- Passes the ejector's push from a rod in a pipette's handle to a stripper arm on the manifold, which can be swivelled to any angle.
- Datums: handle axis, and the top of the arm's yoke at rest; heights upward.
- Rod: 4 mm steel, knurled at its lower end, which is 14.7 mm above the yoke and 16.2 mm behind the axis.
- Yoke: open on one side, 29.6 mm wide outside, 21.9 mm inside. It may lie anywhere round the axis.
- In between: a coupling nut 21.7 mm over its corners, from 1.1 to 14.3 mm up, which must stay free to turn.
- Handle: ends 17.2 mm above the yoke, about 19 mm at the back. Inside, the collar has room behind a frame up to 21 mm across. At 30.7 mm up, this room reaches 21.4 mm behind the axis; it is 16.5 mm wide at 11 mm behind the axis and 10.5 mm wide at 17.8 mm. It widens slightly downward.
- Stroke 8 mm, of which the yoke moves 7.5 mm.
- About 25 N in use, up to 100 N in misuse.
- Autoclaved at 121 °C. 10,000 a year.

The yoke can be at any angle while the rod stays in one place, so the collar must be a full ring on an offset stem. Glass-filled PP gives it the stiffness for that offset, and moulding gives ring and stem in one piece.

The ring is 30.4 mm across at its lower end and meets the yoke at every angle. Its bore starts at 22.2 mm, clear of the nut's corners, and widens to 26.8 mm at the end. It stops 0.5 mm above the yoke, so at rest it doesn't rub when the manifold turns.

A push on the far side bends the ring about its stem. Its upper edge therefore slants: the ring is 7.6 mm high opposite the rod and about 14 mm where it joins the stem.

The rod's knurl is pressed into a 3.98 mm hole and its end lands on a shoulder, which takes the push. The hole goes on at a smaller diameter.

CAD program (CadQuery, mm):

```python
"""Ejector collar.

x runs down along the handle axis, with the top of the yoke at x = 114.7; y points to the front.
"""

import math
import cadquery as cq

EJECTOR_Y = -16.2
EJECTOR_D = 4
EJECTOR_END = 100
COLLAR_TOP, COLLAR_END, COLLAR_D, COLLAR_BORE = 84, 114.2, 30.4, 22.2
COLLAR = [(COLLAR_TOP, 8, 19.4, 7.5), (96, 9, 19.5, 8), (102, 11.8, 18.9, 11), (107, 13.6, 17.6, 13.6), (COLLAR_END, COLLAR_D / 2, COLLAR_D / 2, COLLAR_D / 2)]
COLLAR_EDGE = [(106.6, 16), (106, 7), (105, -1.5), (102.8, -8.2), (100, -11.5)]


def spin_x(outline, y=0):
    """Revolves a closed outline of (station, diameter) corners about an axis along x."""
    plane = cq.Plane(origin=(0, y, 0), xDir=(1, 0, 0), normal=(0, -0.8, -0.6))
    return cq.Workplane(plane).polyline([(s, d / 2) for s, d in outline]).close().revolve(360, (0, 0), (1, 0))


def solid(*corners):
    """Closes a run of corners on the axis."""
    return [(corners[0][0], 0), *corners, (corners[-1][0], 0)]


def across(station):
    return cq.Workplane("YZ", origin=(station, 0, 0))


def oval(plane, front, back, half):
    """A closed section: front and back along the plane's x, half along its y. Both sides lean in from the parting."""
    points = []
    for angle in range(0, 181, 15):
        c, s = math.cos(math.radians(angle)), math.sin(math.radians(angle))
        reach = front if c > 0 else back
        points.append((c * (reach - min(0.025 * half, reach / 3) * s), s * half))
    step = half * math.radians(15)
    ways = [(-0.025 * step, step), (-0.025 * step, -step)]
    for side in (1, -1):
        plane = plane.spline(
            [(u, side * v) for u, v in points],
            tangents=[(u, side * v) for u, v in ways],
            parameters=list(range(len(points))),
            scale=False,
        )
    return plane.wire().val()


def even(rows, count=24):
    """Rows at even steps, on curves that pass through the given ones without overshooting."""
    steps = [math.dist(a, b) for a, b in zip(rows, rows[1:])]
    rates = [[(v - u) / h for u, v in zip(a, b)] for a, b, h in zip(rows, rows[1:], steps)]
    slopes = [rates[0], *([2 * p * q / (p + q) if p * q > 0 else 0 for p, q in zip(a, b)] for a, b in zip(rates, rates[1:])), rates[-1]]
    for i in range(count):
        s, k = i * sum(steps) / (count - 1), 0
        while k < len(steps) - 1 and s > steps[k]:
            s, k = s - steps[k], k + 1
        t, h = s / steps[k], steps[k]
        yield [a + t * t * (3 - 2 * t) * (b - a) + t * (1 - t) * h * ((1 - t) * p - t * q) for a, b, p, q in zip(rows[k], rows[k + 1], slopes[k], slopes[k + 1])]


def collar_top():
    """What is cut away above the collar's ring, beside its stem."""
    return (
        cq.Workplane("XY")
        .spline(COLLAR_EDGE)
        .lineTo(COLLAR_TOP - 15, COLLAR_EDGE[-1][1] - 0.35)
        .lineTo(COLLAR_TOP - 15, COLLAR_EDGE[0][1])
        .close()
        .extrude(16, both=True)
    )


top = collar_top()
bore = spin_x(solid((96, COLLAR_BORE), (107, COLLAR_BORE + 0.25), (COLLAR_END, COLLAR_D - 3.6)))
socket = spin_x(solid((COLLAR_TOP, EJECTOR_D + 0.3), (EJECTOR_END - 10, EJECTOR_D + 0.1), (EJECTOR_END - 9.5, EJECTOR_D - 0.02), (EJECTOR_END, EJECTOR_D - 0.02),
                      (EJECTOR_END, 2.4), (EJECTOR_END + 4.5, 2.3)), EJECTOR_Y)  # grips the rod's knurl

collar = cq.Workplane(obj=cq.Solid.makeLoft([oval(across(x), front, back, half) for x, front, back, half in even(COLLAR, 14)]))
result = collar.cut(top).cut(bore).cut(socket)
```
